At the upper end of a robot's upper arm, a tube must be joined to the elbow joint's side port. Design the end piece. Heights are from the port's face, positive toward the tube.

- Tube: 108 mm outside, bored to 103 mm for 26 mm at its end, which lies at height 10.7. It is bonded on, with one 3 mm pin 8 mm from its end, on the side opposite the port's radial screw.
- Port: 93 mm bore, 7 mm deep; ten M4 threads on a 104 mm circle, with hexagon screws and 9 mm washers, 3.6 mm high together.
- A radial M3 screw in the port, 4 mm below its face and midway between two of the M4 threads, is available as a lock.
- Wires pass through the middle.
- A rubber band for a 116 mm seat closes any gap against dust.
- The joint must come off again on site.
- Bending or twist: 150 N m, 200 N m in a brake stop.
- 2,000 a year.

The tube is wider than the screw circle, so no key can come from above. I make the lower rim a bayonet: ten keyholes, slots 4.5 mm wide and a twist of 12°. Above the 3 mm rim a waist leaves 4.2 mm, enough for the 3.6 mm heads and a spanner from the side. A notch in the 6 mm pilot takes the lock screw.

The 3 mm rim works hardest. At 200 N m a screw pulls 4 × 200 / (10 × 0.104) = 770 N, 5 mm outside the waist. There the rim is whole, as the keyholes end 0.3 mm short of it, but the pull spreads only over the 9 mm washer and 5 mm to each side: 770 × 5 / (19 × 3² / 6) = about 135 MPa, which 6061-T6 bears, as it yields at 240 MPa. I turn it from hollow bar and mill the slots.

The spigot is 25 mm long and 0.08 mm smaller than the tube's bore, for the adhesive. A twist of 200 N m shears the bond by only 0.5 MPa. Above the waist lies the band's 116 mm seat, with a small collar that keeps the band from creeping up.

CAD program (CadQuery, mm):

```python
"""Elbow ring."""

import math
import cadquery as cq

LEAD = 0.4  # lead-in chamfer of every seat
COUPLING_PLAY = 0.1  # of the pilot between two modules
BOND = 0.08  # play of a bonded seat
PILOT = 2
BAYONET_PILOT = 6  # long enough for the lock screw's notch
LOCK_NOTCH = 3.1
SPIGOT_WALL = 3
BAND_SEAT = 2

# The medium joint module
radius = 59
port_bore = 93
screws = 10
circle = 104
lip = 3  # bright rim of the output flange
gap = 4.2  # room for the coupling's heads and washers, under the band
neck = 94 / 2  # bore of the seal
end = lip + gap
band_seat = radius - 1
flange_radius = radius - 0.5
clear = 4.5  # M4 shank
keyhole = 9 + 0.4  # M4 washer

BAYONET = 12  # degrees from a keyhole to the end of its track
UPPER_TUBE, UPPER_WALL = 108, 3
TUBE_SEAT = 25  # bonded length of an end ring
SEAT_CUT = 0.5  # the seat is bored this far into the wall
COLLAR = 1.5
TUBE_PIN = 3
TUBE_PIN_AT = 8
neck_height = end + BAND_SEAT + COLLAR
tube_seat = UPPER_TUBE / 2 - UPPER_WALL + SEAT_CUT


def polar(radius, angle):
    return radius * math.cos(math.radians(angle)), radius * math.sin(math.radians(angle))


def chamfered(outline):
    """Corners given as (r, z, c) are broken by c."""
    points = []
    for before, corner, after in zip(outline[-1:] + outline[:-1], outline, outline[1:] + outline[:1]):
        if len(corner) == 2:
            points.append(corner)
            continue
        for other in (before, after):
            share = corner[2] / math.dist(corner[:2], other[:2])
            points.append(tuple(a + (b - a) * share for a, b in zip(corner[:2], other[:2])))
    return points


def track(angle):
    """The coupling's heads pass the keyholes, and a twist brings the shanks to the ends of these tracks."""
    inner, outer = (circle - clear) / 2, (circle + clear) / 2
    return (
        cq.Workplane("XY")
        .moveTo(*polar(inner, angle))
        .threePointArc(polar(inner, angle - BAYONET / 2), polar(inner, angle - BAYONET))
        .lineTo(*polar(outer, angle - BAYONET))
        .threePointArc(polar(outer, angle - BAYONET / 2), polar(outer, angle))
        .tangentArcPoint(polar(inner, angle), relative=False)
        .close()
        .extrude(lip)
        .moveTo(*polar(circle / 2, angle - BAYONET))
        .circle(keyhole / 2)
        .extrude(lip)
    )


# An end ring with a bayonet lip. Here Z starts at the port's face and runs toward the tube.
seat, pilot, top = tube_seat - BOND / 2, (port_bore - COUPLING_PLAY) / 2, neck_height
bore = port_bore / 2 - SPIGOT_WALL
outline = [
    (bore, -BAYONET_PILOT, LEAD),
    (pilot, -BAYONET_PILOT, LEAD),
    (pilot, 0),
    (flange_radius, 0, LEAD),
    (flange_radius, lip),
    (neck, lip),
    (neck, end),
    (band_seat, end),
    (band_seat, top - COLLAR),
    (flange_radius, top - COLLAR),
    (flange_radius, top, 0.8),
    (seat, top),
    (seat, top + TUBE_SEAT, 1),
    (seat - SPIGOT_WALL, top + TUBE_SEAT, 1),
    (seat - SPIGOT_WALL, top + 4),
    (bore, top),
]
ring = cq.Workplane("XZ").polyline(chamfered(outline)).close().revolve(360, (0, 0), (0, 1))

for k in range(screws):
    ring = ring.cut(track((k + 0.5) * 360 / screws))

# notch for the lock screw
notch = (
    cq.Workplane("XY", origin=(port_bore / 2, 0, -BAYONET_PILOT))
    .rect(4 * SPIGOT_WALL, LOCK_NOTCH)
    .extrude(BAYONET_PILOT - PILOT)
)

pin_hole = (
    cq.Workplane("YZ", origin=(-tube_seat, 0, neck_height + TUBE_PIN_AT))
    .circle(TUBE_PIN / 2)
    .extrude(SPIGOT_WALL + 1)
)

result = ring.cut(notch).cut(pin_hole)
```
